- Closes the rear of a 60 mm square motor body, guides the shaft's sliding bearing and carries an encoder behind it.
- Datum: the body's rear face; plus is rearward.
- Body: a channel down each corner leaves 40 mm of each side and has its floor on a 60 mm circle; edges rounded 3 mm, channel roots 1.5 mm. Bore 54 mm; M3 threads at (17, 27) and its quarter turns.
- Bearing: 26 mm outside, from -7.1 to 0.9, free to slide as the shaft warms. A wave washer behind it, 25.6 mm across, works at 1.5 mm height with 45 N. Side load 65 N.
- Shaft behind the bearing: 9 mm.
- Encoder: lies on a plane at 8.4, held by two M2.5 screws 43 mm apart on the x axis. Within a 30 mm circle, heads of its own screws reach forward to 6.8.
- Encoder cover: 54 mm bore. Its M3 screws pass at (-16, 26) and quarter turns into the body.
- Both joints IP65. M5 screws with 8.5 mm heads pass the corners on a 70 mm circle.
- Quantity: 100,000 a year.

One casting centres body, bearing and cover, so their errors do not add up through separate rings. I use die-cast A380 and turn it from both sides.

The plate between the joint faces is 3.9 mm thick and follows the body's outline, channels included. A 53.97 mm spigot stands on each side. Each has a groove 2.1 wide and 1.2 deep, which squeezes a 1.5 mm O-ring by 0.3. All eight M3 screws pass outside these seals.

The bearing slides in a 26.01 mm seat. Its floor lies at 2.4: the bearing ends at 0.9 and the washer takes 1.5. The hub wall is 2.5 mm at its tip and thickens toward a 3 mm web, because the core needs 3° of draft. A 12 mm hole clears the shaft by 1.5 mm all round. Two 6 mm wide bosses rise from the web to 8.4 for the encoder's screws.

The part in build123d (millimetres):

```python
"""Rear bracket.

z counts from the body's rear face and points to the rear. A name that ends in _AT is a distance behind the motor's mounting face, which lies 92.8 before that.
"""

from math import cos, radians, sin, tan
from build123d import *

FRAME = 60
FLAT = 40  # width of a side between two channels
RIB_R = 3
ROOT_R = 1.5
TIE = (17, 27)  # the bracket's own screws, in a pinwheel
COVER_TIE = (-16, 26)  # screws of the encoder cover, in the other pinwheel
CORE_DRAFT = 3
CORE_R = 0.8
LEAD_IN = 0.4
CLEAR = {2: 2.4, 2.5: 2.9, 3: 3.4}
SPIGOT_L = 4.5
SPIGOT_PLAY = 0.03
GROOVE_W = 2.1
GROOVE_DEPTH = 1.2
GROOVE_LAND = (SPIGOT_L - GROOVE_W) / 2
REAR_BEARING = (10, 26, 8, 15.1)  # 6000, sliding: bore, outside, width and the inner ring's outside
BEARING_PLAY = 0.01  # of the rear H6 bore
REAR_BEARING_AT = 85.7
WAVE_WASHER = (25.6, 21, 0.35, 1.5)  # outside, inside, sheet and working height; 2.3 high when free
BRACKET_AT = 92.8
REAR_BORE = 54
COVER_AT = 96.7
BRACKET_T = COVER_AT - BRACKET_AT
BRACKET_RIM_D = 48  # inside of the spigots
BRACKET_WEB = (1.9, 4.9)
BRACKET_HUB_D = 31
BRACKET_HUB_Z = REAR_BEARING_AT - BRACKET_AT - 0.5
BRACKET_FLOOR_Z = REAR_BEARING_AT - BRACKET_AT + REAR_BEARING[2] + WAVE_WASHER[3]
BRACKET_HOLE = 12
BRACKET_BOSS_W = 6
WING_SPAN = 43  # screws of the encoder's spring plate


def slope(degrees):
    return tan(radians(degrees))


def polar(radius, angle):
    return radius * cos(radians(angle)), radius * sin(radians(angle))


def pinwheel(place):
    x, y = place
    return [(x, y), (-y, x), (-x, -y), (y, -x)]


def section(points):
    """Half of a round piece's section, from (radius, z) points."""
    with BuildSketch(Plane.XZ) as half:
        with BuildLine():
            Polyline(*points, close=True)
        make_face()
    return half.sketch


def spigot(bore, foot, way):
    """Outside of a spigot for that bore, from its foot to its chamfered end, with the O-ring's groove."""
    r, floor = (bore - SPIGOT_PLAY) / 2, bore / 2 - GROOVE_DEPTH
    steps = [(r, 0), (r, GROOVE_LAND), (floor, GROOVE_LAND), (floor, GROOVE_LAND + GROOVE_W), (r, GROOVE_LAND + GROOVE_W), (r, SPIGOT_L - LEAD_IN), (r - LEAD_IN, SPIGOT_L)]
    return [(radius, foot + way * z) for radius, z in steps]


def body_outline(plane=Plane.XY):
    """The section that housing, bracket and cover share."""
    half, flat = FRAME / 2, FLAT / 2
    root = (half**2 - flat**2) ** 0.5
    with BuildSketch(plane) as outline:
        with BuildLine():
            ends = zip(pinwheel((flat, root)), pinwheel((flat, half)), pinwheel((-flat, half)), pinwheel((-flat, root)), pinwheel((-root, flat)))
            for *side, next_root in ends:
                Polyline(*side)
                RadiusArc(side[-1], next_root, -half)
        make_face()
        fillet([v for v in outline.vertices() if Vector(v).length > half + 1], RIB_R)
        fillet([v for v in outline.vertices() if Vector(v).length < half + 0.01], ROOT_R)
    return outline.sketch


def open_slot(width, centre, angle, plane):
    """A round-ended outline that runs from its centre out at that angle."""
    with BuildSketch(plane) as slot:
        with Locations(Location(centre, angle)):
            with Locations((width, 0)):
                SlotCenterToCenter(2 * width, width)
    return slot.sketch


def bracket_bore():
    """Inside of the bracket's hub: the bearing's sliding seat, the wave washer's floor and the shaft's hole."""
    seat = (REAR_BEARING[1] + BEARING_PLAY) / 2
    return [(seat + LEAD_IN, BRACKET_HUB_Z), (seat, BRACKET_HUB_Z + LEAD_IN), (seat, BRACKET_FLOOR_Z), (BRACKET_HOLE / 2, BRACKET_FLOOR_Z), (BRACKET_HOLE / 2, BRACKET_WEB[1])]


def bracket_hollows():
    """The cored rooms before and behind the bracket's web, with the bosses that stand in them."""
    lean, rim, hub = slope(CORE_DRAFT), BRACKET_RIM_D / 2, BRACKET_HUB_D / 2
    front, rear = BRACKET_WEB
    deep, top = front - BRACKET_HUB_Z, BRACKET_T + SPIGOT_L + 1
    with BuildPart() as hollows:
        revolve(section([(hub + deep * lean, front), (rim, front), (rim + deep * lean, BRACKET_HUB_Z), (hub, BRACKET_HUB_Z)]), Axis.Z)
        revolve(section([(0, rear), (rim, rear), (rim + (top - rear) * lean, top), (0, top)]), Axis.Z)
        for angle in (0, 180):  # for the wings of the encoder's spring plate
            extrude(open_slot(BRACKET_BOSS_W, polar(WING_SPAN / 2, angle), angle, Plane.XY.offset(BRACKET_T + SPIGOT_L)), amount=-SPIGOT_L, taper=-CORE_DRAFT, mode=Mode.SUBTRACT)
        fillet(hollows.edges().filter_by_position(Axis.Z, 1 - SPIGOT_L, BRACKET_T + SPIGOT_L - 1), CORE_R)
    return hollows.part


with BuildPart() as bracket:
    extrude(body_outline(), amount=BRACKET_T)
    hub = [(0, BRACKET_HUB_Z), (BRACKET_HUB_D / 2 + 1, BRACKET_HUB_Z), (BRACKET_HUB_D / 2 + 1, -SPIGOT_L)]
    revolve(section(hub + spigot(REAR_BORE, 0, -1)[::-1] + spigot(REAR_BORE, BRACKET_T, 1) + [(0, BRACKET_T + SPIGOT_L)]), Axis.Z)
    add(bracket_hollows(), mode=Mode.SUBTRACT)
    revolve(section([(0, BRACKET_HUB_Z), *bracket_bore(), (0, BRACKET_WEB[1])]), Axis.Z, mode=Mode.SUBTRACT)
    with Locations(*pinwheel(TIE), *pinwheel(COVER_TIE)):
        Hole(CLEAR[3] / 2)
    with BuildSketch(Plane.XY.offset(BRACKET_T + SPIGOT_L)):
        with GridLocations(WING_SPAN, 0, 2, 1):
            Circle(2.5 / 2)
    extrude(amount=BRACKET_WEB[0] - BRACKET_T - SPIGOT_L - 1, mode=Mode.SUBTRACT)

result = bracket.part
```
